- Cuff that ties a powered knee brace to the outer and rear thigh; 150 a year, each to its wearer's scan.
- Datum: knee axis = Z (outward), X up the thigh, Y forward.
- Inside lies a liner. Its outer face is a cone of 77.5 mm radius at (150, 16, −97), widening upward at 4.5°; going up, the axis leans 4.5° inward and 2.5° backward.
- The drive unit's frame has its back at z 0, with M5 threads at x 70 and 252, y ±9. A 2 mm cover behind it leaves windows 19.6 × 37.6 mm there. A 2 mm steel plate of 12 × 30 mm lies under each pair of screw heads.
- Two 35 mm straps, of 95 and 86 mm inner radius, cross at x 215 and 99. There their axes pass through y −1, z −101 and y 4.5, z −92; going up, both lean 4.5° inward, and 8° and 3.5° forward. Each end has two 5.2 mm holes, 17 mm apart.
- A 12 mm button with a 5 mm stem and a 7 mm grip holds the liner's top front corner.
- Load: 30 N m at the knee every stride; 530 N on the lower strap.
- The calf cuff's rear top edge is at x −88, y −71 with the leg straight, and the lower rear edge of its strap at x −126, y −74. Keep 25 mm from both for as much of the 120° bend as possible.

No two shells are alike, so I sinter them in PA12 from the scan, without a form. Nylon is soft, so the stiffness must come from depth. The wall grows from about 7 mm at the front edges to about 22 mm toward the rear, where the hoop is bent most. To save mass it is hollow there: two 2 mm skins with 1.2 mm hoop ribs every 18 mm. Loose powder leaves through 5 mm holes by the two front edges, under the liner, where bending is small.

The wall stays solid round the button, the strap rivets and the frame's seats. Two pads of 19 × 37 mm rise through the cover's windows to z 0. A pocket from inside leaves 6 mm of nylon under each pair of M5 screws, deep enough to keep plate and heads off the leg. The straps lie on lands curved to their own radius.

The button must grip the liner as well as the shell. The full wall, about 7.5 mm there, and the liner squeezed to 2 mm would need a grip of 9.5 mm, 2.5 mm more than the button has. So a 10 mm recess from outside leaves 5 mm of nylon. The button is pushed in from the liner's side, through a 5 mm hole that I ask of the liner's designer: 15° forward of the outer side, and 91 mm up the cone from (150, 16, −97). Its 2 mm head squeezes the foam under it to 2 mm and lies flush, so that it does not press into the thigh; its split end snaps out in the recess.

Behind the knee the rim is cut up to about x 152, to keep clear of the calf cuff as the knee bends. The gap to the cuff and its strap stays at 25 mm or more up to 117°, but closes to 21 mm on the stop at 120°.

The part in build123d (millimetres):

```python
"""Thigh shell."""

import functools
import math
from build123d import *

LEVER_L = 48
CHANNEL_END, CHANNEL_W, CHANNEL_Z, CHANNEL_SLOPE, CHANNEL_BLEND = -152, 25, -3, 4, 3
COLLAR_END, COLLAR_GROW, COLLAR_DROP = -60, 3, 3  # these and the channel's sizes are the calf cuff's, and are not used here
THIGH = ((150, 16, -97), 75.5, 4.5, 4.5, 2.5)  # inside the liner the leg is 157 across at the upper strap and 139 at the lower
LINER_T = 4
THIGH_RIM = [(-23, -42, 60), (3, -103, 12), (21, -98, 14), (29, -80, 20), (30, -34, 40), (72, 8, 50), (116, 5, 50), (150, -32, 40), (155, -76, 10), (184, -76, 14), (184, 91, 14),
             (120, 92, 150), (55, 88, 100), (20, 112, 30), (0, 118, 20), (-20, 100, 14)]
THIGH_WALL = (4, 22, -2, 85, 145)
SKIN, RIB_PITCH, RIB_T, ESCAPE_D = 2, 18, 1.2, 5  # the calf shell is solid; the thigh shell is two skins with hoop ribs between them
ROOM_AT, ROOM_SPAN, ESCAPES = 9, (-14, 190), (-8, 177)  # the height of one room and the angles that it spans; the powder leaves under the liner by the two front edges, where the wall is hardly bent
PADS, PAD_R, PAD_DEPTH, ANCHOR_Y = (70, 252), 9.5, 40, 9  # where the module sits on the thigh shell
ANCHOR_R = 6
ANCHOR_Z = -6
BUTTON_AT, BUTTON_D, BUTTON_STEM, BUTTON_GRIP = (-15, 91), 12, 5, 7  # holds the liner's top corner
BUTTON_SEAT = 5  # the nylon in the button's grip; the liner, squeezed under the head, takes the other 2
STRAP_W, STRAP_T, STRAP_LAP = 35, 2, 0.1
STRAPS = {"upper": ((215, -1, -101), 95, 4.5, -8), "lower": ((99, 4.5, -92), 86, 4.5, -3.5), "calf": ((-108, -9, -77), 53.5, 0, 0)}
CALF_WRAP = 61
LAND = 7
LOOPS = {"upper": -150, "lower": -144, "calf": -148}
STRAP_RIVETS = {"upper": (19, -191), "lower": (16, -191), "calf": (-250,)}
RIVET_ROWS = {"upper": (-8.5, 8.5), "lower": (-8.5, 8.5), "calf": (0,)}  # across the webbing; the calf strap is a closed ring, which its rivet only keeps in place
RIVET_HOLE = 5.2
RIVET_HEAD = 8.75
RIVET_WASHER = (5.3, 15, 1)
RIVET_SEATS = {"upper": 6, "lower": 6, "calf": 2}  # in the shell
CLEARANCE = {2.5: 2.7, 3: 3.4, 4: 4.5, 5: 5.5, 6: 6.6}
UP = (Align.CENTER, Align.CENTER, Align.MIN)
DOWN = (Align.CENTER, Align.CENTER, Align.MAX)


def polar(r, angle):
    return r * math.cos(math.radians(angle)), r * math.sin(math.radians(angle))


def rounded(corners):
    """A flat face from corners (x, y, radius)."""
    edges, ends = [], []
    for before, (x, y, r), after in zip(corners[-1:] + corners, corners, corners[1:] + corners[:1]):
        p = Vector(x, y)
        a, b = (Vector(*before[:2]) - p).normalized(), (Vector(*after[:2]) - p).normalized()
        half = math.radians(a.get_angle(b)) / 2
        ends.append((p + a * (r / math.tan(half)), p + b * (r / math.tan(half))))
        if r:
            edges.append(Edge.make_three_point_arc(ends[-1][0], p + (a + b).normalized() * (r / math.sin(half) - r), ends[-1][1]))
    edges += [Edge.make_line(p[1], q[0]) for p, q in zip(ends, ends[1:] + ends[:1]) if (p[1] - q[0]).length > 1e-6]
    face = Face(Wire(edges))
    return face if face.normal_at().Z > 0 else -face


def pad_outline(x, r):
    return rounded([(x - r, -ANCHOR_Y - r, r), (x + r, -ANCHOR_Y - r, r), (x + r, ANCHOR_Y + r, r), (x - r, ANCHOR_Y + r, r)])


def leg_plane(centre, lean_in, lean_back):
    """X outward, Y backward, Z up the leg."""
    up = Vector(1, -math.tan(math.radians(lean_back)), -math.tan(math.radians(lean_in))).normalized()
    return Plane(centre, x_dir=Vector(0, 0, 1) - up * up.Z, z_dir=up)


class Cone:
    """A length of the leg and the shell's wall on it. Outlines on it are drawn unrolled, as its liner is cut."""

    def __init__(self, centre, radius, taper, lean_in, lean_back, swell):
        self.plane, self.swell = leg_plane(centre, lean_in, lean_back), swell
        self.sin, self.cos = math.sin(math.radians(taper)), math.cos(math.radians(taper))
        self.apex = radius / self.sin

    def unrolled(self, angle, height):
        s, turn = self.apex + height / self.cos, math.radians(angle) * self.sin
        return s * math.sin(turn), s * math.cos(turn) - self.apex

    def rolled(self, u, v, out):
        s, angle = math.hypot(u, v + self.apex), math.degrees(math.atan2(u, v + self.apex)) / self.sin
        return self.plane.from_local_coords((*polar(s * self.sin + out * self.cos, angle), (s - self.apex) * self.cos - out * self.sin))

    def point(self, angle, height, out):
        return self.rolled(*self.unrolled(angle, height), out)

    def upright(self, angle, height, out):
        """A plane there, with its Z square to the wall."""
        return Plane(self.point(angle, height, out), z_dir=self.point(angle, height, 1) - self.point(angle, height, 0))

    def outside(self, angle, height):
        """How far the shell's outer face lies from the liner's middle."""
        thin, thick, gain, at, reach = self.swell
        return SHELL_IN + thin + (thick - thin + gain * height / 100) * math.cos(math.pi / 2 * min(1, abs(angle - at) / reach)) ** 2

    def outline(self, rim, margin=0):
        face = rounded([(*self.unrolled(angle, height), r) for angle, height, r in rim])
        return Face(face.outer_wire().offset_2d(margin)) if margin else face

    def wall(self, inner, outer):
        """The cone between two distances from the liner's middle, left open at the front."""
        corners = [self.point(-70, height, out) for height, out in ((-135, inner), (-135, outer), (135, outer), (135, inner))]
        return Solid.revolve(Face(Wire.make_polygon(corners)), 310, Axis(self.plane.origin, self.plane.z_dir))

    def swollen(self, inner, under, heights=(-130, 130), start=-60, end=230):
        """What lies outside a distance from the liner's middle and a depth under the outer face."""
        steps, sections = math.ceil((end - start) / 8) + 1, []
        angles = [start + (end - start) * k / steps for k in range(steps + 1)]
        for height in heights:
            def at(angle, out):
                return self.plane.from_local_coords((*polar(self.sin * (self.apex + height / self.cos) + out / self.cos, angle), height))

            inside, face = Edge.make_three_point_arc(*[at(angle, inner) for angle in (start, (start + end) / 2, end)]), Edge.make_spline([at(angle, self.outside(angle, height) - under) for angle in angles])
            sections.append(Wire([inside, Edge.make_line(inside @ 1, face @ 1), face, Edge.make_line(face @ 0, inside @ 0)]))
        return Solid.make_loft(sections, ruled=True)

    def patch(self, rim, margin, inner, outer):
        """The cone within the rim, cut square to the surface."""
        runs = [[edge @ (k / 8) for k in range(9)] for edge in self.outline(rim, margin).outer_wire().order_edges()]
        edge = Shell([Face.make_surface_from_curves(*[Edge.make_spline([self.rolled(p.X, p.Y, out) for p in run], parameters=list(range(9))) for out in (inner - 2, outer + 2)]) for run in runs])
        return min(Compound(self.wall(inner, outer).split(edge, Keep.ALL)).solids(), key=lambda piece: piece.distance_to(self.point(80, 30, (inner + outer) / 2)))

    def shell(self, rim):
        return self.patch(rim, 0, SHELL_IN, 1.5 * self.swell[1] + SHELL_IN) & self.swollen(0, 0)

    def hollows(self, rim, posts):
        """The rooms between the hoop ribs, which pass round the posts that stay full, and their escape holes."""
        within, half, found = self.patch(rim, -SKIN, 0, 1.5 * self.swell[1]), (RIB_PITCH - RIB_T) / 2, []
        for height in range(ROOM_AT - 6 * RIB_PITCH, ROOM_AT + 7 * RIB_PITCH, RIB_PITCH):
            channel = self.swollen(SHELL_IN + SKIN, SKIN, (height - half, height + half), *ROOM_SPAN) & within
            for room in channel.cut(*posts).solids() if channel else ():
                floors = [self.upright(angle, height, SHELL_IN + SKIN + 0.5) for angle in ESCAPES]
                holes = [Solid.make_cylinder(ESCAPE_D / 2, 2 * SKIN, floor.reverse()) for floor in floors
                         if all(room.is_inside(floor.from_local_coords(polar(ESCAPE_D / 2 + 0.3, turn))) for turn in range(0, 360, 45))]
                found += [room, *holes] if holes else []
        return found


SHELL_IN = LINER_T / 2
thigh = Cone(*THIGH, THIGH_WALL)


def strap_plane(name):
    centre, _, lean_in, lean_back = STRAPS[name]
    return leg_plane(centre, lean_in, lean_back)


def land_radius(name):
    """Of a strap's inner face, where it is riveted."""
    return CALF_WRAP if name == "calf" else STRAPS[name][1]


def strap_sector(name, inner, outer, width, start, end):
    """A piece of a ring about a strap's axis, by distances from the strap's inner face."""
    r, plane = land_radius(name), strap_plane(name)
    corners = [plane.from_local_coords((*polar(r + out, start), z * width / 2)) for out, z in ((inner, -1), (outer, -1), (outer, 1), (inner, 1))]
    return Solid.revolve(Face(Wire.make_polygon(corners)), end - start, Axis(plane.origin, plane.z_dir))


@functools.cache
def rivet_places(name):
    """Each rivet's head on its washer, Z outward, and the length that it grips: washer, webbing and its seat in the shell."""
    places = []
    for angle in STRAP_RIVETS[name]:
        stack = RIVET_WASHER[2] + (2 * STRAP_T + STRAP_LAP if name != "calf" and angle < LOOPS[name] else STRAP_T)
        places += [(strap_plane(name).location * Rot(0, 0, angle) * Pos(land_radius(name) + stack, 0, row) * Rot(0, 90, 0), round(stack + RIVET_SEATS[name])) for row in RIVET_ROWS[name]]
    return places


def rivet_rooms(name):
    return [Solid.make_cylinder(d / 2, 25, Plane(place * Pos(0, 0, -start - 25))) for place, grip in rivet_places(name) for d, start in ((RIVET_HOLE, 0), (RIVET_HEAD + 1, grip))]


def rivet_posts(name):
    return [Solid.make_cylinder((RIVET_HEAD + 1) / 2 + SKIN, 30, Plane(place * Pos(0, 0, -30))) for place, _ in rivet_places(name)]


@functools.cache
def button_place():
    """Where its split end snaps out, Z outward; the head is on the liner's side."""
    return thigh.upright(*BUTTON_AT, SHELL_IN + BUTTON_SEAT).location


def channel_outline(grow, z, end=CHANNEL_END):
    w, end = CHANNEL_W / 2 + grow, end - grow
    return rounded([(end, -w, 4 + grow), (-LEVER_L - 0.5, -w, 0), (-LEVER_L - 0.5, w, 0), (end, w, 4 + grow)]).moved(Pos(0, 0, z))


def channel():
    with BuildPart() as ridge:
        loft([channel_outline(CHANNEL_SLOPE, CHANNEL_Z - 15), channel_outline(0, CHANNEL_Z)], ruled=True)
        fillet(ridge.edges().group_by(Axis.Z)[-1].sort_by(Axis.X)[:-1], CHANNEL_BLEND)
        loft([channel_outline(COLLAR_GROW + CHANNEL_SLOPE, CHANNEL_Z - 15, COLLAR_END), channel_outline(COLLAR_GROW, CHANNEL_Z - COLLAR_DROP, COLLAR_END)], ruled=True)
    return ridge.part


posts = rivet_posts("upper") + rivet_posts("lower") + [extrude(pad_outline(x, PAD_R - 0.5), amount=-PAD_DEPTH) for x in PADS]
posts.append(button_place() * Cylinder(BUTTON_D / 2 + SKIN / 2, 3 * BUTTON_GRIP))
leg = thigh.wall(-35, SHELL_IN + 1)
with BuildPart() as shell:
    add(thigh.shell(THIGH_RIM))
    for name in ("upper", "lower"):
        for angle in STRAP_RIVETS[name]:  # lands for the straps
            add(strap_sector(name, -RIVET_SEATS[name], 0, STRAP_W + 1, angle - LAND, angle + LAND))
    add([extrude(pad_outline(x, PAD_R), amount=-PAD_DEPTH, mode=Mode.PRIVATE) - leg for x in PADS])
    with Locations(*[(x, y) for x in PADS for y in (-ANCHOR_Y, ANCHOR_Y)]):
        Cylinder(CLEARANCE[5] / 2, 1 - ANCHOR_Z, align=DOWN, mode=Mode.SUBTRACT)
    add(rivet_rooms("upper") + rivet_rooms("lower"), mode=Mode.SUBTRACT)
    with Locations(button_place()):
        Cylinder(BUTTON_STEM / 2, 3 * BUTTON_GRIP, mode=Mode.SUBTRACT)
        Cylinder(BUTTON_D / 2 - SKIN / 2, BUTTON_GRIP, align=UP, mode=Mode.SUBTRACT)  # recess for the split end
    add(thigh.hollows(THIGH_RIM, posts), mode=Mode.SUBTRACT)
    extrude([pad_outline(x, ANCHOR_R + 0.25).moved(Pos(0, 0, ANCHOR_Z)) for x in PADS], amount=-PAD_DEPTH, mode=Mode.SUBTRACT)

result = shell.part
```
